Between neighbouring disks of a 10,000 rpm drive sits a ring that sets their distance. The disks are glass, 0.8 mm thick with a 20 mm bore, on a hub of 19.96 mm, and must repeat every 2.2 mm to suit the head arms. A clamp presses the stack with 150 N on a circle of about 21.5 mm diameter, against a hub flange of 24 mm. Moving heads come close to the hub, so nothing may be wider than 28 mm. The drive warms and cools between 10 and about 55 °C, and loose particles would ruin it. Each drive takes two, or 2,000,000 a year.

Disks 0.8 mm thick at a 2.2 mm pitch leave 1.4 mm for the ring. Any error in flatness or parallelism tilts a disk under the heads, so both faces are ground after the ring has been turned and parted from tube. Tumbling takes off the burrs that could come loose later.

The material is stainless 430. It expands with heat much as the glass does, while aluminium expands about twice as much and would creep against the disks at each warm-up.

The bore matches the disks at 20 mm. An outer diameter of 23 mm puts the clamp's 21.5 mm circle over the middle of the ring's width, so the load goes straight through the stack. The pressure is low: 150 N on 101 mm² is 1.5 MPa.

CAD program (FreeCAD, mm):

```python
"""Spacer."""

import FreeCAD as App
import Part
from FreeCAD import Vector

DISK_BORE = 20
SPACER_T = 1.4
SPACER_D = 23

disk = Part.makeCylinder(SPACER_D / 2, SPACER_T)
bore = Part.makeCylinder(DISK_BORE / 2, SPACER_T)

result = disk.cut(bore)
Part.show(result)
```
